Along each arm of a drone, three 2.2 mm motor wires and one 1.2 mm aerial lead need a cover against snagging, with a holder for a 3.5 mm stub aerial on the inboard side that stays in at 4 N but can be pulled out by hand. The arm is 18 mm wide and 8 mm thick; from a datum above its leg, the wires lie on top 3.7, 5.9 and 8.1 mm outboard of the middle and the lead 6.5 mm inboard, 5 mm spacers stand 4 mm high at ±11 mm along the arm, and a motor plug begins at +48 mm. The aerial's lead enters through its holder and ends in a plug of 3 × 2.2 mm; 10,000 of this hand are needed a year, and 10,000 mirrored.

The cover carries no load but gets bumped and strapped, so tough, unfilled PA6 with 1.2 mm walls suits it. It is a channel 144 mm long that straddles the arm and ends 6 mm short of the motor plug. Inside it leaves 2.5 mm above the arm, enough for the 2.2 mm wires. A 1 mm rib keeps the aerial's lead apart from them.

The spacers pass through 5.4 mm holes and stand 0.3 mm above the top. A screw on them clamps the arm and not the plastic, which would creep. Cable ties round cover and arm hold it down.

The aerial's socket stands 7 mm out from the inboard wall. Its 3 mm bore squeezes the 3.5 mm rubber stub; the pull is to be tested. Two ledges 2.2 mm apart stop it. The plug, 3.7 mm over its corners, can't pass, so it is crimped on afterwards. One slide forms the socket; the rest draws straight down.

The part in OpenSCAD (millimetres):

```openscad
// Wire cover. Channel over the phase wires, with a socket for an aerial on its inboard wall; x = 0 above the leg, z = 0 at the arm's underside.

$fn = 96;

ARM_T = 8;
ARM_W = 18;
DRAFT = 1;
DUCT_U = [90, 234];
DUCT_WALL = 1.2;
DUCT_ROOM = 2.5;
DUCT_PLAY = 0.25;
DUCT_W = ARM_W + 2 * (DUCT_PLAY + DUCT_WALL);
DUCT_H = ARM_T + DUCT_ROOM + DUCT_WALL;
DUCT_FOOT = DUCT_W / 2 + 0.2;
DUCT_CHAMFER = 0.6;
COAX_FLATS = 2.2;
SPACER_D = 5;
AERIAL_U = 166.5;
AERIAL_H = 8.8;
AERIAL_D = 3.5;
// its socket on the wire cover
AERIAL_ROOT = 0.5;
AERIAL_SOCKET = 7;
AERIAL_GRIP = 0.5;
SOCKET_D = 6.2;
LEG_U = 192;
LEG_SCREW = 11;
eps = 0.01;


// A block between two x and two y from the height start to end, which narrows by its draft on the way; extra carries it on past its start.
module drafted(x, y, start, end, extra = 0) {
    h = abs(end - start) + extra;
    foot = [x[1] - x[0], y[1] - y[0]] + 2 * extra * tan(DRAFT) * [1, 1];
    tip = foot - 2 * h * tan(DRAFT) * [1, 1];
    translate([(x[0] + x[1]) / 2, (y[0] + y[1]) / 2, start])
        mirror([0, 0, end < start ? 1 : 0])
            translate([0, 0, -extra])
                linear_extrude(height = h, scale = [tip[0] / foot[0], tip[1] / foot[1]])
                    square(foot, center = true);
}


// On a wire cover's inboard wall, with z out of the socket.
module aerial_place() {
    translate([AERIAL_U - LEG_U, -DUCT_W / 2, AERIAL_H])
        rotate([90, 0, 0])
            children();
}


// A round boss from the height start to end, which narrows by lean; edge rounds its far end.
module socket(d, start, end, edge, lean) {
    h = end - start;
    r = d / 2 - (h - edge) * tan(lean) - edge / cos(lean);
    steps = 24;
    translate([0, 0, start])
        rotate_extrude()
            polygon(concat(
                [[0, 0], [d / 2, 0]],
                [for (i = [0:steps])
                    let (a = lean + (90 - lean) * i / steps)
                    [r + edge * cos(a), h - edge + edge * sin(a)]],
                [[0, h]]
            ));
}


module shell() {
    top = DUCT_FOOT - DUCT_H * tan(DRAFT);
    difference() {
        drafted([DUCT_U[0] - LEG_U, DUCT_U[1] - LEG_U], [-DUCT_FOOT, DUCT_FOOT], 0, DUCT_H);
        for (side = [0, 1])
            mirror([0, side, 0])
                translate([DUCT_U[0] - LEG_U - 1, top - DUCT_CHAMFER, DUCT_H])
                    rotate([90, 0, 90])
                        linear_extrude(height = DUCT_U[1] - DUCT_U[0] + 2)
                            rotate(-(45 - DRAFT / 2))
                                translate([-1, 0])
                                    square([3, 2]);
    }
}


// The inside of a wire cover, with the rib that parts the phase wires from the aerial's lead
module duct_room() {
    half = DUCT_FOOT - DUCT_WALL;
    difference() {
        drafted([DUCT_U[0] - LEG_U - 5, DUCT_U[1] - LEG_U + 5], [-half, half], 0, DUCT_H - DUCT_WALL, eps);
        drafted([DUCT_U[0] - LEG_U + 6, -LEG_SCREW - SPACER_D], [-0.5, 0.5], DUCT_H, ARM_T);
    }
}


module aerial_bore() {
    r = (AERIAL_D - AERIAL_GRIP) / 2;
    difference() {
        rotate_extrude()
            polygon([
                [0, -1.5],
                [r, -1.5],
                [r, AERIAL_SOCKET - 0.6],
                [AERIAL_D / 2 + 0.1, AERIAL_SOCKET],
                [AERIAL_D / 2 + 0.1, AERIAL_SOCKET + eps],
                [0, AERIAL_SOCKET + eps]
            ]);
        for (side = [-1, 1])
            translate([0, side * (COAX_FLATS + AERIAL_D) / 2, AERIAL_ROOT - AERIAL_SOCKET / 2])
                cube([AERIAL_D, AERIAL_D, AERIAL_SOCKET], center = true);
    }
}


difference() {
    union() {
        shell();
        aerial_place() socket(SOCKET_D, -1, AERIAL_SOCKET, 0.4, 2);
    }
    duct_room();
    aerial_place() aerial_bore();
    for (side = [-1, 1])
        translate([side * LEG_SCREW, 0, -1])
            cylinder(h = DUCT_H + 2, r = SPACER_D / 2 + 0.2);
}
```
